In our lever scale, two long levers meet over one compression spring, and a plate has to join them there. Take the spring's axis as datum, with y towards the toes. The levers are 2.5 mm thick and stand on the plate's top face. They pass the datum 24 mm to either side and splay 21° outwards towards the toes. Each has two tenons 5 mm long, 9 mm before and behind that point, to be staked underneath. The spring pushes up from below; it is 22 mm outside and can lift off for a moment when the scale is knocked, yet must drop back into place. Two crank fingers, up to 11.2 mm either side of the centre line, rest on the top face with about 2 N, between y = 35 and 37 mm. The overload is 220 N in all. We build 50,000 scales a year, for damp rooms.

One stamping of 1.5 mm DC01, zinc plated, does the joining, seating and reading. The spring pushes up midway between levers 48 mm apart, so at 220 N the bending is 220 × 48 / 4 = 2,640 N·mm. A flat section 56 mm long then sees about 125 MPa, below mild steel's yield, and the cup stiffens it further.

The cup is pressed 2.5 mm upwards. Its flat floor has a radius of 11.4 mm against the spring's 11 mm, and its side slopes at 45°, so a spring that has jumped is guided back. Four slots, 5.2 × 2.7 mm, follow the levers' 21° splay and leave 0.1 mm round each tenon. They are cut after the cup is formed, so that forming cannot pull them out of place. Towards the toes the plate narrows to a nose that ends at 38 mm, just past the fingers' track, and is still 28 mm wide there.

CAD program (CadQuery, mm):

```python
"""Spring plate."""

from math import pi, radians, sqrt, tan
import cadquery as cq

STOUT, THIN = 1.5, 1  # strip for the pieces that carry load, and for the readout; bent at a radius of one thickness
POST_Y, PLATE_HALF = -296, 24
LONG = 290
LONG_SPLAY = 21
LEVER_T = 2.5
TENONS = (LONG - 9, LONG + 9)
TENON_W = 5
TENON_SLOT = (TENON_W + 0.2, LEVER_T + 0.2)
CUP_R = 14.5
CUP_DEPTH = 2.5
WHEEL_R = 28
MODULE = 0.5
TEETH = 14
PITCH_R = MODULE * TEETH / 2
RACK_BACK = 4.5  # how far the rack that turns the scale's needle can run back behind zero
HEEL_Y = POST_Y + WHEEL_R + RACK_BACK + THIN
SPAN_RIM_R = 1
CRANK_Y = HEEL_Y + SPAN_RIM_R + pi * PITCH_R
SIDES = (1, -1)


def mirrored(half):
    """A symmetric outline from its right half."""
    return half + [(-x, y) for x, y in half[::-1]]


PLATE_OUTLINE = mirrored([(27, -18), (36, 15), (14, CRANK_Y - POST_Y - 7.5)])


def cup(lift, to=-10):
    """All that lies between z = to and the spring plate's lower face (lift 0) or upper face (lift STOUT). The cup's side slopes 45 degrees."""
    bend = tan(radians(45 / 2))
    foot, top, edge = CUP_R + lift * bend, CUP_DEPTH + lift, 70
    rim = foot - CUP_DEPTH
    # from each corner to the ends of its arc, along the flat and along each axis of the slope
    foot_flat, rim_flat = (2 * STOUT - lift) * bend, (STOUT + lift) * bend
    foot_slope, rim_slope = foot_flat / sqrt(2), rim_flat / sqrt(2)
    return (
        cq.Workplane("XZ")
        .moveTo(0, to)
        .lineTo(edge, to)
        .lineTo(edge, lift)
        .lineTo(foot + foot_flat, lift)
        .tangentArcPoint((foot - foot_slope, lift + foot_slope), relative=False)
        .lineTo(rim + rim_slope, top - rim_slope)
        .tangentArcPoint((rim - rim_flat, top), relative=False)
        .lineTo(0, top)
        .close()
        .revolve(360, (0, 0, 0), (0, 1, 0))
    )


plate = (
    cq.Workplane("XY")
    .polyline(PLATE_OUTLINE)
    .close()
    .extrude(2 * CUP_DEPTH)
    .edges("|Z and (<Y or <X or >X)")
    .fillet(4)
    .edges("|Z and >Y")
    .fillet(2)
)
for s in SIDES:
    slots = (
        cq.Workplane("XY", origin=(s * PLATE_HALF, 0, 0))
        .transformed(rotate=(0, 0, -90 - s * LONG_SPLAY))
        .pushPoints([(x - LONG, 0) for x in TENONS])
        .rect(*TENON_SLOT)
        .extrude(2 * CUP_DEPTH)
    )
    plate = plate.cut(slots)

result = plate.intersect(cup(STOUT)).cut(cup(0))
```
